A small flooded boat thruster needs a duct round its propeller that also carries the motor and ties it to the boat. Datum: on the shaft's axis, x aft, z up.

- Propeller: 76 diameter, blades from x 4 to 22, with a 40 mm hub ending at x 27.5. Water should close smoothly behind the hub.
- Motor base: four arms at 90°, starting straight up. Their ends are 8 wide, x -6 to 3, reaching radius 44. Each takes a radial 2.9 mm tapping screw at x -1.5.
- Boat: a flat plate at z 53, with four M3 screws on a 19 mm square centred on x 18, driven from above.
- Loads: 49 N thrust ahead, 39 N astern, 0.8 N m torque.
- Room: 56 to each side and 54 below the axis.
- Always wet, salt or fresh.
- 200 a year.

Duct, tail cone and mounting pad in one piece need no joints in the water flow, and printing in PA12 allows it at 200 a year.

The bore is 79 mm, which leaves 1.5 mm round the blades. The duct runs from x -6 to 40 with a rounded inlet, and at 97 mm across it stays inside the room below. Behind the hub a hollow tail cone starts at x 30, 2.5 mm clear, and tapers to a point at x 64. Three vanes, 2.4 mm thick, hold it.

The arms slide from the front into pockets 8.4 mm wide, so the pocket walls take the torque. The pockets are open to the front, so the four screws take the thrust ahead, about 12 N each. The screw heads are sunk to radius 46. The pocket floors lie at radius 44.3, which leaves 1.7 mm under the screw heads. Floors at radius 44, just where the arms end, would leave no gap across the arms, and prints that come out 0.3 mm off would jam.

A 30 mm square pad rises to z 53, with M3 inserts in 4 mm holes. Thrust tips it with 49 × 53 = 2,600 N mm, which is about 68 N on each of two screws.

The part in CadQuery (millimetres):

```python
"""Nozzle. The duct, with its mounting pad, pockets for the motor's arms, and the tail cone on three vanes."""

import cadquery as cq

CUT_UP_Z = 112
THICK_SHEET = 3
THRUSTER_Z = 56
NOZZLE_D, NOZZLE_BORE, NOZZLE_FROM, NOZZLE_TO = 97, 79, -6, 40
PAD_HOLES = 19
PAD_X = 18
PAD_W = 30
HUB_D = 40
ARM_PAD_W = 8
ARM_PAD_TO = 44
ARM_PAD_PLAY = 0.3  # between each arm's end and its pocket's floor
ARM_PAD_AFT = 3
ARM_SCREW_X = -1.5
ARM_SEAT = 46
TAIL_FROM = 30
TAIL_TO = 64
ARMS = (0, 90, 180, 270)
PAD_Z = CUT_UP_Z - THICK_SHEET - THRUSTER_Z

outer, inner = NOZZLE_D / 2, NOZZLE_BORE / 2
duct = (
    cq.Workplane("XY")
    .moveTo(NOZZLE_TO, inner + 3)
    .lineTo(NOZZLE_TO, inner)
    .lineTo(5, inner)
    .threePointArc((-1, inner + 1), (NOZZLE_FROM, inner + 4))
    .lineTo(NOZZLE_FROM, outer - 1.5)
    .threePointArc((NOZZLE_FROM + 0.7, outer - 0.4), (NOZZLE_FROM + 2, outer))
    .threePointArc((18, outer - 1.5), (NOZZLE_TO, inner + 3))
    .close()
    .revolve(360, (0, 0, 0), (1, 0, 0))
)
tail = (
    cq.Workplane("XY")
    .moveTo(TAIL_TO, 0)
    .lineTo(TAIL_TO - 14, 0)
    .lineTo(NOZZLE_TO + 2, 11)
    .lineTo(TAIL_FROM + 6, HUB_D / 2 - 4)
    .lineTo(TAIL_FROM, HUB_D / 2 - 3)
    .lineTo(TAIL_FROM, HUB_D / 2)
    .lineTo(TAIL_FROM + 6, HUB_D / 2)
    .threePointArc((TAIL_TO - 12, 13), (TAIL_TO, 0))
    .close()
    .revolve(360, (0, 0, 0), (1, 0, 0))
)
nozzle = duct.union(tail)

vane = (
    cq.Workplane("XY", origin=((TAIL_FROM + NOZZLE_TO) / 2, 0, HUB_D / 2 - 2))
    .slot2D(NOZZLE_TO - TAIL_FROM - 2, 2.4)
    .extrude(inner - HUB_D / 2 + 3)
)
for a in (0, 120, 240):
    nozzle = nozzle.union(vane.rotate((0, 0, 0), (1, 0, 0), a))

pad = (
    cq.Workplane("XY", origin=(PAD_X, 0, inner + 1))
    .box(PAD_W, PAD_W, PAD_Z - inner - 1, centered=(True, True, False))
    .edges("|Z")
    .fillet(5.5)
)
pad_screws = (
    cq.Workplane("XY", origin=(PAD_X, 0, PAD_Z))
    .rarray(PAD_HOLES, PAD_HOLES, 2, 2)
    .circle(2)
    .extrude(-9)
)  # M3 inserts
nozzle = nozzle.union(pad).cut(pad_screws)

pocket_z = ARM_PAD_TO + ARM_PAD_PLAY
arm = (
    cq.Workplane("XY", origin=(ARM_PAD_AFT - 20, 0, pocket_z - 8))
    .box(20, ARM_PAD_W + 0.4, 8, centered=(False, True, False))
    .union(cq.Workplane("XY", origin=(ARM_SCREW_X, 0, pocket_z - 5)).circle(1.6).extrude(10))
    .union(cq.Workplane("XY", origin=(ARM_SCREW_X, 0, ARM_SEAT)).circle(3).extrude(10))
)
for a in ARMS:
    nozzle = nozzle.cut(arm.rotate((0, 0, 0), (1, 0, 0), a))

result = nozzle
```
